Design the shaft that joins a tug's drive wheel to its reducer; the rental fleet needs 200 a year. Measured inward from the wheel's seating face, the wheel's centre plane is at 6 mm, a seal for a 30 mm shaft at 12.5 to 19.5 mm, two 25 mm bore bearings fill 23 to 60 mm with their spacer, and a 20 mm hollow shaft with a 6 mm keyway runs from 68 to 139 mm; the fixed bearing housing ends at 12 mm. The wheel has a 30 mm bore in a 10 mm web and six 9 mm holes on a 50 mm circle, and it brings 34 N m of torque, 1,350 N of vertical shock and 270 N of side scrub at its 100 mm radius.

Bending peaks at the outer bearing: 1,350 N x 23 mm plus 270 N x 100 mm is 58 N m, or 38 MPa in the 25 mm shaft. Turned 42CrMo4 leaves a wide margin for the knocks of rental use.

The diameters step down inward, 30, 25 and 20 mm, so seal, bearings and reducer all pass on from one end. The step at 23 mm stops the outer bearing, and a circlip groove just beyond the inner one holds the shaft in.

A 32 mm key carries the torque. At 3,400 N on 26 mm of flat length and 2.5 mm of height, it is pressed with 52 MPa.

The 70 mm flange is 10 mm thick, which leaves 2 mm to the housing and gives six M8 threads their depth. A 9 mm spigot centres the wheel, so the screws only clamp it.

The part in CadQuery (millimetres):

```python
"""Axle. z runs outward from the middle of the tug; the wheel's seating face lies at z = 231."""

import cadquery as cq

WEB_X, WEB_T, WHEEL_PCD, SPIGOT_D = 231, 10, 50, 30
BEARING_BORE = 25
BEARING_W = 12
BEARING_GAP = 13
BEARING_X = 171  # inner face of the inner bearing
BEARINGS_END = BEARING_X + 2 * BEARING_W + BEARING_GAP
AXLE_START, AXLE_END_D, KEY_X, KEY_L, KEY_W = 104, 20, 130, 32, 6  # key DIN 6885 A

END_R = AXLE_END_D / 2 - 0.01
SEAT_R = BEARING_BORE / 2 + 0.005
SPIGOT_R = SPIGOT_D / 2 - 0.02

# (r, z), chamfers included
AXLE_SHAFT = [
    (0, AXLE_START),
    (END_R - 1, AXLE_START), (END_R, AXLE_START + 1),
    (END_R, 164),
    (SEAT_R - 1, 164), (SEAT_R, 164 + 1),
    (SEAT_R, BEARINGS_END),
    (15 - 0.8, BEARINGS_END), (15, BEARINGS_END + 0.8),
    (15, WEB_X - WEB_T),
    (35 - 0.5, WEB_X - WEB_T), (35, WEB_X - WEB_T + 0.5),
    (35, WEB_X - 0.5), (35 - 0.5, WEB_X),
    (SPIGOT_R, WEB_X),
    (SPIGOT_R, WEB_X + 9 - 1), (SPIGOT_R - 1, WEB_X + 9),
    (0, WEB_X + 9),
]
AXLE_GROOVE = (23.9, BEARING_X - 1.3, BEARING_X)  # DIN 471
KEYWAY_DEPTH = 3.5

axle = cq.Workplane("XZ").polyline(AXLE_SHAFT).close().revolve(360, (0, 0, 0), (0, 1, 0))

groove_d, groove_start, groove_end = AXLE_GROOVE
groove = (
    cq.Workplane("XY", origin=(0, 0, groove_start))
    .circle(30)
    .circle(groove_d / 2)
    .extrude(groove_end - groove_start)
)
axle = axle.cut(groove)

keyway = (
    cq.Workplane("YZ", origin=(AXLE_END_D / 2 - KEYWAY_DEPTH, 0, KEY_X))
    .slot2D(KEY_L, KEY_W, 90)
    .extrude(AXLE_END_D / 2 + KEYWAY_DEPTH)
)
axle = axle.cut(keyway)

axle = (
    axle.copyWorkplane(cq.Workplane("XY", origin=(0, 0, WEB_X)))
    .polarArray(WHEEL_PCD / 2, 0, 360, 6)
    .hole(8, WEB_T + 1)
)

result = axle
```
